- A toothed-belt pulley for the wrist drives of a welding robot: two sit on motors, and one on a driven shaft.
- Belt: HTD 5M, 6 mm wide, its back 1.7 mm above the pulley's rim. One belt drives a 24-tooth pulley and must slow it 4:3; the other joins two of these pieces.
- From the motor's face: a mounting plate reaches to 4 mm, the belt runs from 7 to 13 mm, and the shaft ends at 15 mm.
- All shafts are 8 mm, with a key 3 mm wide that stands 1.2 mm proud. On the motor the key runs from 6 to 14 mm. On the driven shaft it is 8 mm long with round ends, so 5 mm of it bears. Retaining compound holds each pulley along its shaft.
- At the far end of each belt, the pulley can guide the belt's other edge.
- Torque: 0.32 N m rated, 0.96 N m peak, at up to 5,300 rpm.
- 4,500 a year.

A step of 4:3 to 24 teeth asks for 18 teeth, which makes the rim 27.51 mm across. Peak belt pull is 0.96/0.0143 = 67 N, and the key presses on its groove with about 25 MPa on the motors and 40 MPa on the driven shaft. Aluminium 6061-T6 carries that easily and adds little inertia to a small motor.

The pulley is 10 mm long and sits between plate and shaft end. It has one flange, 1.5 mm thick and 32.5 mm across, which stands 0.8 mm above the belt's back. The partner faces the other way and guides the other edge. The belt slips on over the open end of the motor's pulley, and the partner is then pushed into its loop. The blank is turned in one piece.

With flanges 2 mm thick, the two of a belt would stand just 6 mm apart and leave it no side play, though a belt may come a few tenths wider. At 1.5 mm this flange ends 0.5 mm short of the belt's edge, which gives the belt at least 0.5 mm.

The grooves are 2.16 mm deep with round roots and tips rounded to 0.48 mm, so they don't cut the belt. Above the keyway 6.2 mm of metal remains to the groove roots. Anodising hardens the teeth against wear.

The model, in CadQuery:

```python
"""Small pulley. Its flange starts at z = 0, which on a motor lies 5 mm from the motor's face; z points to the shaft's end."""

import math
import cadquery as cq


def polar(radius, angle, centre=(0, 0)):
    return centre[0] + radius * math.cos(math.radians(angle)), centre[1] + radius * math.sin(math.radians(angle))


LEAD_IN = 0.5
KEY = {8: (3, 1.2), 14: (5, 2), 16: (5, 2), 22: (6, 2.5)}  # as on servo motors, by shaft: width, height above the shaft
SHAFT = 8
BELT_PITCH = 5
PITCH_LINE = 0.57
SMALL_PULLEY = 18
PULLEY_WIDTH, PULLEY_FLANGE = 10, 1.5  # the flange ends 0.5 short of the belt's edge
GROOVE_DEPTH, GROOVE_ROOT, GROOVE_FLANK, GROOVE_TIP = 2.16, 1.56, 7, 0.48  # HTD 5M groove: depth, root radius, flank angle, tip radius


def pulley_d(teeth):
    return round(teeth * BELT_PITCH / math.pi - 2 * PITCH_LINE, 2)


def toothed_rim(teeth):
    """The toothed body: round roots, flaring flanks and rounded tips."""
    radius = pulley_d(teeth) / 2
    flank = math.radians(GROOVE_FLANK)
    apex = (radius - GROOVE_DEPTH + GROOVE_ROOT - GROOVE_ROOT / math.sin(flank), 0)
    run = GROOVE_ROOT / math.tan(flank)
    reach = radius + 1 - apex[0]
    groove = (
        cq.Workplane("XY")
        .moveTo(*polar(run, -GROOVE_FLANK, apex))
        .threePointArc((radius - GROOVE_DEPTH, 0), polar(run, GROOVE_FLANK, apex))
        .lineTo(*polar(reach, GROOVE_FLANK, apex))
        .lineTo(*polar(reach, -GROOVE_FLANK, apex))
        .close()
        .extrude(PULLEY_WIDTH)
        .val()
    )
    grooves = cq.Workplane("XY").polarArray(0, 0, 360, teeth).eachpoint(lambda loc: groove.moved(loc))
    return (
        cq.Workplane("XY")
        .circle(radius)
        .extrude(PULLEY_WIDTH)
        .cut(grooves)
        .edges("|Z")
        .filter(lambda e: math.hypot(e.Center().x, e.Center().y) > radius - 0.01)
        .fillet(GROOVE_TIP)
    )


teeth = SMALL_PULLEY
radius = pulley_d(teeth) / 2

# lead-in for the belt, turned across the teeth
lead_in = (
    cq.Workplane("XZ")
    .polyline([
        (radius - LEAD_IN - 1, PULLEY_WIDTH + 1),
        (radius + 1, PULLEY_WIDTH - LEAD_IN - 1),
        (radius + 1, PULLEY_WIDTH + 1),
    ])
    .close()
    .revolve(360, (0, 0), (0, 1))
)

flange = cq.Workplane("XY").circle(radius + 2.5).extrude(PULLEY_FLANGE).edges("%CIRCLE").chamfer(LEAD_IN)

# bore with a lead-in at both ends
part = (
    flange.union(toothed_rim(teeth).cut(lead_in))
    .cut(cq.Workplane("XY").circle(SHAFT / 2).extrude(PULLEY_WIDTH))
    .edges("%CIRCLE")
    .filter(lambda e: abs(e.radius() - SHAFT / 2) < 0.01)
    .chamfer(LEAD_IN)
)

width, proud = KEY[SHAFT]
keyway = cq.Workplane("XY").box(SHAFT / 2 + proud + 0.2, width, PULLEY_WIDTH, centered=(False, True, False))

result = part.cut(keyway)
```
